The arm of a gear shaper's stroke drive swings between two lugs on the base. This part joins arm and lugs.

All positions run along the pivot axis from the arm's middle, near side negative.
- End caps on the arm: bores 60.015, from 218.75 to a floor at 255.2, on both sides.
- Taper bearing inner rings, bore 60: -218.75 to -196.75, and 176.75 to 198.75.
- Spacer between the far bearing and its cap, bore 60.1: 198.75 to 218.75.
- Rubber seal lips for a 60 shaft: at -174 and 136.
- Sleeve in the arm, bore 60.015: -133 to 85.
- Load: up to 16 kN across the axis at either bearing. The inner rings move with the arm, which swings 12.5 degrees and otherwise stands still.
- It goes in last, from the near side, with the far cap already fitted, and must come out the same way.
- 20 a year.

Everything on this axis has a 60 mm bore, and the part must slide through all of it from one side. So it is one plain diameter, 510 long, with no shoulders.

It is turned from C45 and ground to 59.98. A press fit isn't needed, because the inner rings stand still under their load, and it would stop the shaft being pushed home.

The far bearing lies about 50 mm from the middle of its cap. Taken as an overhang, 16 kN x 50 mm / 21,200 mm³ gives 38 MPa, so plain C45 is enough.

Each end tapers by 2 mm on the radius over 6 mm. The nose opens the seal lips instead of cutting them, and finds the next bore.

The far end is hidden by its cap, so the near end has an M12 thread, 28 deep, for a puller. The far end keeps a centre hole.

CAD program (FreeCAD, mm):

```python
"""Pivot shaft. It is pushed in from the near side, and drawn out by the thread in that end."""

import math
import FreeCAD as App
import Part
from FreeCAD import Vector

CENTRE_HOLE = 4
PIVOT_D, PIVOT_HALF, PIVOT_FIT = 60, 255, 0.02  # g6: a push fit, as the inner rings stand still under their load
PIVOT_NOSE = (2, 6)
PIVOT_PULLER = (12, 25)
PITCH = {3: 0.5, 4: 0.7, 5: 0.8, 6: 1, 8: 1.25, 10: 1.5, 12: 1.75, 14: 2, 16: 2}


def turned(points):
    """A profile of (radius, z), revolved about z."""
    corners = [Vector(r, 0, z) for r, z in points]
    section = Part.Face(Part.makePolygon(corners + corners[:1]))
    return section.revolve(Vector(0, 0, 0), Vector(0, 0, 1), 360)


def centre_hole(z):
    height = CENTRE_HOLE / 2 * math.sqrt(3)
    return Part.makeCone(0, CENTRE_HOLE / 2, height, Vector(0, 0, z - height))


def tap(z, thread, length):
    """Tapped hole, upwards from z, for a screw of that length under the head."""
    depth = math.ceil(length + 1.5 * PITCH[thread])
    core_d = round(thread - PITCH[thread] + 0.01, 1)
    core = Part.makeCylinder(core_d / 2, math.ceil(depth + 3 * PITCH[thread]), Vector(0, 0, z))
    return core.fuse(Part.makeCylinder(thread / 2, depth, Vector(0, 0, z)))


radius, (drop, nose) = (PIVOT_D - PIVOT_FIT) / 2, PIVOT_NOSE
end = [(radius, PIVOT_HALF - nose), (radius - drop, PIVOT_HALF), (0, PIVOT_HALF)]
shaft = turned([(r, -z) for r, z in reversed(end)] + end)
shaft = shaft.cut(tap(-PIVOT_HALF, *PIVOT_PULLER))
shaft = shaft.cut(centre_hole(PIVOT_HALF))

result = shaft.removeSplitter()
Part.show(result)
```
